- Takes torque from a carrier disc to three planets in a servo gearbox: 13.8 N m rated, 21 N m peak, reversing, at 429 rpm in grease.
- Datum: front end, z toward the motor.
- In front, a 688 ball bearing (8 × 16 × 5 mm), z 0–5. It has 0.1 mm of play on the diameter in its housing and takes end thrust.
- Planets: 36 teeth, module 0.6, 20°, centre distance 21.6 mm, z 6.6–24.6. Mesh backlash 0.01 mm, half of it taken on the planets.
- Behind, the carrier disc: bore 18 H7, z 25.5–39. Its outside is a 25 mm hub up to z 33, then 52 mm.
- A hardened, faster-turning shaft face stands at z 39.5; rubbing there must be light, and 0.4 mm of end float is wanted.
- 300 a year.

The centre distance gives this gear 36 teeth too. Its face is 19 mm, so it still covers all but 0.3 mm of the 18 mm planets when it floats 0.4 mm to the rear. Nothing holds it firmly in the radial direction: with play round the pilot bearing, the three planets centre it and share the load.

The shank is 18.06 mm, below the 20.1 mm tooth root, so the hob runs out freely. A press fit of 0.06 mm in the disc replaces a key, which would weaken a small hub. I estimate 51 N m of grip at the loosest fit, still to be tested.

A 10 mm shoulder bears on the pilot bearing's inner ring only. At the rear a 5 mm pip meets the faster shaft close to the axis, where rubbing speed is low. The steel is 16MnCr5, hobbed, case-hardened and honed, with shank and pilot ground in one holding. They lie on opposite sides of the teeth, so that takes centres: each end has a 60° centre hole with a 1.6 mm drill and a 3.35 mm mouth. The pip still bears on a ring 0.8 mm wide.

The part in CadQuery (millimetres):

```python
"""Output sun."""

import math
import cadquery as cq

BREAK = 0.3
LEAD_IN = 0.5
SUN_PRESS = 0.06
SEAT_GRIP = 0.01
PILOT_BEARING = (8, 16, 5)
PILOT_JOURNAL = PILOT_BEARING[0] + SEAT_GRIP / 2
MODULE = 0.6
PRESSURE_ANGLE = 20
TOOTH_THINNING = 0.005
OUTPUT_SUN_TEETH = 36
PILOT_BEARING_X = 32
OUTPUT_SUN_X, OUTPUT_SUN_FACE, OUTPUT_SUN_SHANK_D, OUTPUT_SUN_SHANK, PILOT_SHOULDER_D = 38.5, 19, 18, 13, 10
INPUT_SUN_X = 71.5
THRUST_PIP_D, CARRIER_FLOAT = 5, 0.4  # this gear and its carrier disc float between the pilot bearing's seat and the faster shaft's hard face
CENTRE_D, CENTRE_MOUTH_D, CENTRE_ANGLE = 1.6, 3.35, 60  # in both ends, so that shank and pilot are ground in one holding
CENTRE_CONE = (CENTRE_MOUTH_D - CENTRE_D) / 2 / math.tan(math.radians(CENTRE_ANGLE / 2))
CENTRE_HOLE = [(CENTRE_MOUTH_D, 0), (CENTRE_D, CENTRE_CONE), (CENTRE_D, 3), (0, 3.5)]  # diameter and depth, from the mouth to the drill point


def polar(radius, angle):
    return radius * math.cos(math.radians(angle)), radius * math.sin(math.radians(angle))


def tooth_flank(teeth, root_d, tip_d, thickness, steps=2):
    """Radius and half angle of an involute tooth from the foot to the tip of its flank; thickness on the pitch circle."""
    base = MODULE * teeth / 2 * math.cos(math.radians(PRESSURE_ANGLE))
    involute = lambda r: math.tan(math.acos(base / r)) - math.acos(base / r)
    foot = max(base, root_d / 2)
    radii = [foot + (tip_d / 2 - foot) * k / steps for k in range(steps + 1)]
    return [(r, math.degrees(thickness / (MODULE * teeth) + involute(MODULE * teeth / 2) - involute(r))) for r in radii]


def toothed(teeth, root_d, flank, z=0):
    """A gear's outline, with a tooth on +x."""
    root, step = root_d / 2, 360 / teeth
    (foot_r, foot_a), (mid_r, mid_a), (tip_r, tip_a) = flank
    gear = cq.Workplane("XY", origin=(0, 0, z)).moveTo(*polar(root, -foot_a))
    for middle in (step * k for k in range(teeth)):
        if foot_r > root:
            gear = gear.lineTo(*polar(foot_r, middle - foot_a))
        gear = (
            gear.threePointArc(polar(mid_r, middle - mid_a), polar(tip_r, middle - tip_a))
            .threePointArc(polar(tip_r, middle), polar(tip_r, middle + tip_a))
            .threePointArc(polar(mid_r, middle + mid_a), polar(foot_r, middle + foot_a))
        )
        if foot_r > root:
            gear = gear.lineTo(*polar(root, middle + foot_a))
        gear = gear.threePointArc(polar(root, middle + step / 2), polar(root, middle + step - foot_a))
    return gear.close()


def tip_d(teeth):
    return MODULE * (teeth + 2)


def tooth_gaps(teeth, z, face):
    """What the hob takes out of a blank."""
    blank_d, root_d = tip_d(teeth), MODULE * (teeth - 2.5)
    flank = tooth_flank(teeth, root_d, blank_d + 0.1, math.pi * MODULE / 2 - TOOTH_THINNING)
    wheel = toothed(teeth, root_d, flank, z).extrude(face)
    return cq.Workplane("XY", origin=(0, 0, z)).circle(blank_d / 2 + 1).extrude(face).cut(wheel)


OUTPUT_SUN_Z, OUTPUT_SUN_LENGTH = OUTPUT_SUN_X - PILOT_BEARING_X, INPUT_SUN_X - CARRIER_FLOAT - PILOT_BEARING_X


def output_sun_profile():
    """Corners (diameter, z) of the turned blank: the outside front to rear, then the centre holes rear to front."""
    pilot, width = PILOT_JOURNAL, PILOT_BEARING[2]
    rear, blank, shank = OUTPUT_SUN_Z + OUTPUT_SUN_FACE, tip_d(OUTPUT_SUN_TEETH), OUTPUT_SUN_SHANK_D + SUN_PRESS
    shank_end = rear + OUTPUT_SUN_SHANK
    return [
        (pilot - 2 * LEAD_IN, 0), (pilot, LEAD_IN), (pilot, width),
        (PILOT_SHOULDER_D, width), (PILOT_SHOULDER_D, OUTPUT_SUN_Z),
        (blank - 2 * BREAK, OUTPUT_SUN_Z), (blank, OUTPUT_SUN_Z + BREAK),
        (blank, rear - BREAK), (blank - 2 * BREAK, rear),
        (shank, rear), (shank, shank_end - LEAD_IN), (shank - 2 * LEAD_IN, shank_end),
        (THRUST_PIP_D, shank_end), (THRUST_PIP_D, OUTPUT_SUN_LENGTH),
        *((d, OUTPUT_SUN_LENGTH - z) for d, z in CENTRE_HOLE),
        *CENTRE_HOLE[::-1],
    ]


sun = (
    cq.Workplane("XZ")
    .polyline([(d / 2, z) for d, z in output_sun_profile()])
    .close()
    .revolve(360, (0, 0), (0, 1))
    .cut(tooth_gaps(OUTPUT_SUN_TEETH, OUTPUT_SUN_Z, OUTPUT_SUN_FACE))
)

result = sun
```
